Door mirror for the right side of a 1:18 toy sports car, for looks only. The door offers a flat round seat, 5.1 mm across, with a 2.56 mm hole through its middle, at least 3.6 deep. Take the hole's centre on the seat as datum.

The mirror's head should sit above the door's shoulder, 5 to 11 mm over the datum. Keep it within 8 mm outward of the seat and 5 mm inward, where the side window is.

It is the widest point of the car, so it catches knocks in the parcel and in play, and children will pull at it; the goal is 90 N. It must never come off as a loose piece. We need 200,000 of this hand a year.

Two pegs, 4 mm thick and 3.4 long below the seat, are cemented into the door, the second 8 mm below the first. Mirror, foot and pegs are one ABS moulding, the cheapest way to a small shape in body colour that bonds well to the door.

The foot stands on the seat, 7 mm wide, 5 deep and drafted by 6 degrees. It reaches 3.5 mm below the middle of the lower peg, and narrows at its top to end inside the head. The head is 8.4 mm long and 4.4 high at its broadest and tapers outward, so that a knock tends to slide off. It ends 6 mm outside the seat and 2.4 inside.

The 90 N goal sets these sizes. A single peg of 2.5 mm, which is all that the door's hole takes, misses it with a small foot to suit the round seat. A pull on the head acts 8 mm above the peg and pries such a foot about the seat's lower edge, which multiplies it by (7.9 + 2.5) / 2.5 = 4.2. On 4.9 mm² that is 76 MPa, where ABS yields near 40. That peg holds about 47 N outward, but a foot 2.4 mm deep is weaker still: just above the peg the pull bends a section of 4.8 x 2.4 mm on a lever of 6.65 mm, which makes 130 MPa at 90 N, so that it yields at 28 N. Pulled fore or aft, the head twists a single peg, which yields at about 9 N. A mirror that comes off is small enough to choke on.

With two pegs and the larger foot, a pull of 90 N fore or aft shears the upper peg with 90 x (11.9 / 8 + 1 / 2) / 12.6 = 14 MPa, where ABS yields near 23. A pull outward stretches it with 90 x (7.9 + 11.5) / 11.5 / 12.6 = 12 MPa and bends the foot with 90 x 5.9 / 27 = 20 MPa, both well under 40. The cement still needs a pull test at 90 N.

The door must change to match, and its designer is asked for this: in the plane of the present seat, a flat 7 mm wide that runs from 3.5 mm above the datum to 11.5 below it, with two holes of 4.06 mm, at least 3.6 deep, at the datum and 8 mm below it, each in a boss 7 mm across. The mirror doesn't fit the door without them.

CAD program (CadQuery, mm):

```python
"""Right mirror, in the car's coordinates: x runs toward the tail, y outward and z up. The brief's datum is at (-26, 48.6, 37.5)."""

import cadquery as cq

PEG, PEG_PITCH = 4, 8  # two pegs, the second straight below the first
MIRROR = (-26, 37.5)  # its upper peg, as (x, z)
MIRROR_SEAT_Y = 48.6
MIRROR_HEAD = ((46.2, -31, -22.6, 43.2, 47.6, 1.6), (50.6, -28.6, -22.8, 43.4, 47.4, 1.6), (54.6, -25.8, -23.2, 44.2, 46.8, 1))  # rows of y, two x, two z and a radius


def side(y=0):
    """The side view at y: it is drawn in (x, z), and its heights run toward -y."""
    return cq.Workplane("XZ", origin=(0, y, 0))


def rect(y, x0, x1, z0, z1, r):
    """A rounded rectangle in the side view at y."""
    corners = [cq.Vector(x0, y, z0), cq.Vector(x1, y, z0), cq.Vector(x1, y, z1), cq.Vector(x0, y, z1)]
    wire = cq.Wire.makePolygon(corners, close=True)
    return wire.fillet2D(r, wire.Vertices())


x, z = MIRROR
head = cq.Workplane(obj=cq.Solid.makeLoft([rect(*row) for row in MIRROR_HEAD], True))

foot_z = z - PEG_PITCH - 3.5
foot = (
    side(MIRROR_SEAT_Y)
    .moveTo(x - 1.5, foot_z)
    .lineTo(x + 1.5, foot_z)
    .tangentArcPoint((x + 3.5, foot_z + 2), relative=False)
    .lineTo(x + 3.5, 41)
    .lineTo(x + 3, 45)
    .lineTo(x, 45)
    .lineTo(x - 3.5, 41)
    .lineTo(x - 3.5, foot_z + 2)
    .tangentArcPoint((x - 1.5, foot_z), relative=False)
    .close()
    .extrude(-5, taper=6)
)  # the foot, narrowed at its top to end inside the head

pegs = (
    side(45.2)
    .pushPoints([(x, z), (x, z - PEG_PITCH)])
    .circle(PEG / 2)
    .extrude(-(MIRROR_SEAT_Y + 0.5 - 45.2))
)

result = head.union(foot).union(pegs)
```
